A grease-filled gear case, sealed against the sea, is open on one side for assembly. Design what closes it and carries the inner end of the output shaft.

Datum: the case's flat face and the axis of its 56 mm bore.

- Four M4 threads stand at the corners of a 46.5 mm square round the axis.
- The shaft's 6002 bearing (15 × 32 × 9 mm, inner ring 20.4 mm outside) lies 4 to 13 mm inside the face. The shaft ends level with the bearing's outer side.
- Bearing load: up to 1.6 kN radially. The bearing must slide into place by hand.
- Outside the face there are 14 mm of room, screw heads and washers included.
- Flat case metal surrounds the bore to at least 39 mm radius.
- Seawater outside, tested at 7.5 bar.
- Eight are needed yearly.

Sealing and shaft alignment both depend on one axis, so the spigot, O-ring groove and bearing seat are turned in one chucking from 6061-T6.

The spigot is 55.9 mm in diameter and 13 mm long, so it ends level with the bearing. A groove 3.3 mm wide and 1.85 mm deep takes a 2.5 mm O-ring, squeezed to 1.9 mm against the case's bore.

The seat is 32.01 mm, so the outer ring slides in. At 1.6 kN it bears 1,600 / (32 × 9) = 5.6 MPa. Behind it, a 26 mm recess 1.5 mm deep keeps inner ring and shaft end from rubbing.

The floor there is still 8.5 mm thick. At 7.5 bar it sees about 1.24 × 0.75 × (28 / 8.5)² = 10 MPa.

The flange is 75 mm across, for the M4 screws, and 6 mm thick. With washers and 4 mm heads it stands out 10.9 mm of the 14 allowed.

The model, in OpenSCAD:

```openscad
// Case lid.

$fn = 180;

CLEAR_4 = 4.5;
LEAD_IN = 0.5;
BEARING_6002 = [15, 32, 9, 20.4];  // bore, outside, width, inner ring
SEAT_6002 = BEARING_6002[1] + 0.01;  // H7: the outer rings slide, so no fitting force passes the balls
CAVITY_D = 56;
RELIEF_DEEP = 1.5;
FLANGE_D = 75;
FLANGE_T = 6;
FLANGE_PITCH = 46.5;
GROOVE_W = 3.3;
GROOVE_DEEP = 1.9;
LID_SPIGOT = 13;
LID_GROOVE_AT = 6;
LID_RELIEF_D = 26;
eps = 0.01;

function grid(across, along) =
    [for (a = [-1, 1], b = [-1, 1]) [a * across / 2, b * along / 2]];

module pocket(d, depth) {
    translate([0, 0, -depth - eps])
        cylinder(d = d, h = depth + 2 * eps);
}

// The section of a round piece, from points of [diameter, z].
module half_section(points) {
    polygon([for (p = points) [p[0] / 2, p[1]]]);
}

module tube(bore, outside, length) {
    difference() {
        cylinder(d = outside, h = length);
        translate([0, 0, -eps])
            cylinder(d = bore, h = length + 2 * eps);
    }
}

FLANGE_HOLES = grid(FLANGE_PITCH, FLANGE_PITCH);
LID_RIM = [
    [FLANGE_D - 2, -FLANGE_T],
    [FLANGE_D, 1 - FLANGE_T],
    [FLANGE_D, 0]
];
LID_OUTSIDE = [
    [CAVITY_D - 0.1, 0],
    [CAVITY_D - 0.1, LID_SPIGOT - 1],
    [CAVITY_D - 2.1, LID_SPIGOT]
];
LID_SEAT_Z = LID_SPIGOT - BEARING_6002[2];
LID_INSIDE = [
    [SEAT_6002 + 2 * LEAD_IN, LID_SPIGOT],
    [SEAT_6002, LID_SPIGOT - LEAD_IN],
    [SEAT_6002, LID_SEAT_Z],
    [LID_RELIEF_D, LID_SEAT_Z],
    [LID_RELIEF_D, LID_SEAT_Z - RELIEF_DEEP]
];

module lid() {
    difference() {
        rotate_extrude()
            half_section(concat(
                [[0, -FLANGE_T]],
                LID_RIM,
                LID_OUTSIDE,
                LID_INSIDE,
                [[0, LID_SEAT_Z - RELIEF_DEEP]]
            ));
        translate([0, 0, LID_GROOVE_AT - GROOVE_W / 2])
            tube(CAVITY_D - 2 * GROOVE_DEEP, CAVITY_D, GROOVE_W);
        for (p = FLANGE_HOLES)
            translate(p)
                pocket(CLEAR_4, FLANGE_T);
    }
}

lid();
```
